- Seats one quarter of a 2,640 mm profile rail on a quilting machine's beam, and keeps the rail straight.
- Beam: welded steel tube, 2,910 mm long, 5 mm wall, flat face. Welding distorts it.
- Rail: base 20 mm wide, M5 screws every 60 mm, the first 30 mm from its end. M5 x 16 screws; their heads seat 9 mm above the base.
- The next quarter begins 660 mm further on, with the same hole spacing carried across the joint.
- The runner block is 44 mm wide and hangs to 4.6 mm above the rail's base.
- One block may pull, press or push sideways with 0.8 kN.
- Our mill travels 750 mm.
- 3,200 a year; indoors, with lint.

The seat must be true after the beam has been welded, so the pad is S235 flat bar, welded on first and milled afterwards. It is 658 mm long: one set-up covers it within 750 mm of travel, and 2 mm stays open to the next pad.

The seat is 10 mm thick. A 16 mm screw with its head 9 mm up has 7 mm of thread, 1.4 diameters, and ends 3 mm short of the beam. Eleven M5 holes at 60 mm start 29 mm from the pad's end, so the spacing runs on across the gap.

A ledge along one edge locates the rail's side and takes a push toward it, so the screws needn't align it; a push the other way is left to their grip. It is 3 mm high, which leaves 1.6 mm under the runner block. The pad is 30 mm wide: the 20 mm rail, 5 mm of ledge and 5 mm beyond.

The part in build123d (millimetres):

```python
"""Guide pad."""

from build123d import *

X, Y, Z = Vector(1, 0, 0), Vector(0, 1, 0), Vector(0, 0, 1)
PAD_W = 30
PAD_T = 10
GUIDE_W, PAD_LEDGE = 20, 3  # each rail's seat and datum ledge are milled on the welded, straightened beam
GUIDE_L = 2640
GUIDE_SCREWS = range(-1290, 1291, 60)
PAD_PITCH, PAD_GAP = GUIDE_L // 4, 2  # a seat is four pads, one for each set-up on the mill
PADS_X = range((PAD_PITCH - GUIDE_L) // 2, GUIDE_L // 2, PAD_PITCH)


def pm(value, about=0):
    return (about - value, about + value)


def grid(xs, ys, zs):
    """Every combination of the given coordinates; each is a number or several."""
    each = lambda v: (v,) if isinstance(v, (int, float)) else v
    return [Vector(x, y, z) for x in each(xs) for y in each(ys) for z in each(zs)]


def toward(point, way, across=None):
    """The place at a point whose z points along way."""
    return Plane(origin=point, x_dir=across, z_dir=way).location


def bosses(d, length, way, points, mode=Mode.ADD):
    with Locations(*[toward(p, way) for p in points]):
        Cylinder(d / 2, length, align=(Align.CENTER, Align.CENTER, Align.MIN), mode=mode)


def holes(d, depth, way, points):
    bosses(d, depth, way, points, Mode.SUBTRACT)


def oblong(us, vs, r=0):
    """A rectangle between two pairs of coordinates."""
    with BuildSketch() as face:
        with Locations((sum(us) / 2, sum(vs) / 2)):
            Rectangle(abs(us[1] - us[0]), abs(vs[1] - vs[0]))
        if r:
            fillet(face.vertices(), r)
    return face.sketch


def prism(sketch, way, ends, mode=Mode.ADD):
    """Extrudes a sketch between two coordinates. It is drawn in (y, z) for X, in (x, z) for Y, in (x, y) for Z."""
    plane = Plane.YZ if way == X else Plane.XZ if way == Y else Plane.XY
    extrude(Pos(way * min(ends)) * (plane * sketch), abs(ends[1] - ends[0]), way, mode=mode)


def block(xs, ys, zs, r=0, way=Z, mode=Mode.ADD):
    """A block whose edges along way are rounded."""
    us, vs, ends = (ys, zs, xs) if way == X else (xs, zs, ys) if way == Y else (xs, ys, zs)
    prism(oblong(us, vs, r), way, ends, mode)


ends = pm((PAD_PITCH - PAD_GAP) / 2)
with BuildPart() as pad:
    block(ends, pm(PAD_W / 2), (-PAD_T, 0))
    block(ends, (-PAD_W / 2, -GUIDE_W / 2), (0, PAD_LEDGE))
    holes(5, PAD_T, -Z, grid([x - PADS_X[0] for x in GUIDE_SCREWS if x - PADS_X[0] < ends[1]], 0, 0))

result = pad.part
```
